- Two of these tie the lower edge of a plastic tail shell to the floor of a robot's cargo box.
- Datum: the box's pivot, x forward, z up, in mm; all at the tab's own middle plane.
- The floor is a 3 mm sheet, top at z = 118, rear edge at x = -393. An M4 stud stands on it at x = -385.
- A bulkhead's rear face is at x = -374, from z = 126 up.
- The shell's bottom lies under the tab from x = -394 back to the bevel; its upper face rises from z = 118 to 119.
- The shell's lower edge is a bevel from (x, z) = (-440, 115) to (-455, 142), with a 3 mm wall. An M3 screw comes through it square at (-451, 134).
- Each tab takes 50 N when someone lifts the tail by that edge.
- Inside a sealed bay.
- 100 a year.

The tab has to reach 54 mm back from the floor's edge and end parallel to a bevel. A laser-cut strip of 5052 with two bends does that, and a press brake makes it without special tools.

It is 20 mm wide and 3 mm thick. Lifting with 50 N bends it most at the stud's hole, where 15.5 mm of width are left: 50 x 62 / 23.25 = 133 MPa. This sheet, 5052-H32, typically yields at about 190, but only 160 is guaranteed. At 16 mm of width, 11.5 mm would be left at the hole, and 50 x 62 / 17.25 = 180 MPa could leave the tab bent. A strip 20 mm wide but only 2 mm thick would see about 300 MPa and stay bent.

The foot lies flat on the floor under a nut on the stud. Behind the edge the strip rises by 6 degrees, then turns up to lie along the bevel, 0.1 mm from the shell's inner face. The M3 screw threads straight into the sheet. Three millimetres give it six turns, enough for this load, and nobody has to hold a nut inside the closed tail.

CAD program (build123d, mm):

```python
"""Chin tab, the left one of the two: its middle plane is at y = 110 from the box's pivot."""

import functools
from typing import NamedTuple
from build123d import *

SIDES = LEFT, RIGHT = 1, -1
X, Y, Z = Vector(1, 0, 0), Vector(0, 1, 0), Vector(0, 0, 1)
SKIN = 3
THIN_SHEET = 1
SHEET = 2
HEAVY_SHEET = 3
BEND_R = {THIN_SHEET: 1, SHEET: 2, HEAVY_SHEET: 4}
FLOOR = 115
BACK = -455
BACK_SEAM = -394
CHIN = (15, 27)
BED_FROM = -393
BED_TOP = FLOOR + HEAVY_SHEET
BULKHEAD = -372


def facing(at, way, along=None):
    """The place at a point whose z axis points that way."""
    return Plane(at, along, way).location if along else Plane(at, z_dir=way).location


def moved(frame, point):
    return (frame * Pos(point)).position


def turned_by(frame, way):
    return moved(frame, way) - frame.position


def on_chin(y, up=0.5):
    """The place on the bevel under the box's tail, z outward and x across."""
    return facing((BACK + CHIN[0] * (1 - up), y, FLOOR + CHIN[1] * up), (-CHIN[1], 0, -CHIN[0]), -Y)


def across(y):
    """The plane for (x, z) outlines at that y; it faces -y."""
    return Plane.XZ.offset(-y)


CLEARANCE = {2.5: 2.9, 2.9: 3.4, 3: 3.4, 4: 4.5, 5: 5.5, 6: 6.6}
STUD_L = 12


class Screws(NamedTuple):
    """Like screws that go in the same way; a seat is the middle of the face that the head bears on."""
    kind: str
    d: float
    length: float
    way: Vector
    seats: list
    grip: float = 0  # from the seat to the far face of the sheet, where that has a clinch nut or stud

    @property
    def name(self):
        lock = ", nylon patch" * (self.kind != "Tapping")  # against shaking loose, DIN 267-28
        return self.kind if self.kind.endswith(("post", "pin", "nut")) else f"{self.kind} screw {'' if self.kind == 'Tapping' else 'M'}{self.d}x{self.length}{lock}"

    def on(self, side):
        return self._replace(seats=[seat for seat in self.seats if Vector(seat).Y * side > 0])

    def far_face(self):
        return [Vector(seat) + self.way * self.grip for seat in self.seats]


CHIN_SCREWS = Screws("Button", 3, 6, turned_by(on_chin(0), -Z), [on_chin(side * 110, 0.72).position for side in SIDES])
TAB_NUTS = Screws("Stud nut", 4, STUD_L, -Z, [(BED_FROM + 8, side * 110, BED_TOP + HEAVY_SHEET) for side in SIDES], 2 * HEAVY_SHEET)
CUT = Mode.SUBTRACT


def outline(*corners):
    """A flat shape through corners (u, v), or (u, v, radius)."""
    points = [c[:2] for c in corners]
    clockwise = sum(a[0] * b[1] - a[1] * b[0] for a, b in zip(points, points[1:] + points[:1])) < 0
    with BuildSketch() as shape:
        Polygon(*(points[::-1] if clockwise else points), align=None)
        for u, v, radius in (c for c in corners if len(c) > 2):
            fillet(shape.vertices().sort_by_distance((u, v, 0))[0], radius)
    return shape.sketch


def strip(points, thick):
    """The section of a bent sheet whose middle runs through the points; a point's third number is its bend's inner radius, if not the usual one."""
    points = [(Vector(p[:2]), p[2] if len(p) > 2 else BEND_R.get(thick)) for p in points]
    ways = [(b[0] - a[0]).normalized() for a, b in zip(points, points[1:])]
    flanks = {LEFT: [], RIGHT: []}
    for (at, radius), before, after in zip(points, ways[:1] + ways, ways + ways[-1:]):
        mitre, turn = Z.cross(before + after) / (1 + before.dot(after)), before.cross(after).Z
        for side in SIDES:
            corner = at + mitre * (side * thick / 2)
            flanks[side].append((corner.X, corner.Y, radius + thick * (side * turn < 0)) if abs(turn) > 1e-6 else (corner.X, corner.Y))
    return outline(*flanks[LEFT], *flanks[RIGHT][::-1])


def prism(shape, axis, start, end, mode=Mode.ADD):
    """Extrudes a flat shape along X (drawn as y, z), Y (as x, z) or Z (as x, y) from start to end."""
    plane = Plane.YZ.offset(start) if axis is X else across(start) if axis is Y else Plane.XY.offset(start)
    extrude(plane * shape, amount=abs(end - start), dir=axis * (end - start), mode=mode)


def lathe(profile, mode=Mode.ADD):
    """Revolves an outline of (radius, z) about z."""
    revolve(Plane.XZ * outline(*profile), Axis.Z, mode=mode)


@functools.cache
def hole_form(*profile):
    with BuildPart() as form:
        lathe([(0, profile[0][1]), *profile] + [(0, profile[-1][1])] * bool(profile[-1][0]))
    return form.part


def sink(screws, *profile):
    with Locations(*[facing(seat, screws.way) for seat in screws.seats]):
        add(hole_form(*profile), mode=CUT)


def clear_holes(*sets, bore=0):
    """Clearance holes, ISO 273 medium, with countersinks where the heads need them, or counterbores of that diameter."""
    for screws in sets:
        r, head = CLEARANCE[screws.d] / 2, 1.12 * screws.d
        top = [(head + 0.5, -0.5), (r, head - r)] if screws.kind == "Countersunk" else [(bore / 2, -12), (bore / 2, 0), (r, 0)] if bore else [(r, 0)]
        sink(screws, *top, (r, screws.length))


def tapped_through(*sets):
    for screws in sets:
        sink(screws, (screws.d / 2, 0), (screws.d / 2, screws.length + 10))


seat = CHIN_SCREWS.seats[0]
pad = [moved(on_chin(0, 0.72), (0, up, -SKIN - 0.1 - HEAVY_SHEET / 2)) for up in (-14, 6)]
foot = BED_TOP + HEAVY_SHEET / 2
with BuildPart() as tab:
    prism(strip([(BULKHEAD - 3, foot), (BACK_SEAM, foot), *[(p.X, p.Z) for p in sorted(pad, key=lambda p: p.Z)]], HEAVY_SHEET), Y, seat.Y - 10, seat.Y + 10)  # wide enough to spare the stud's hole
    clear_holes(TAB_NUTS)
    tapped_through(CHIN_SCREWS)

result = tab.part
```
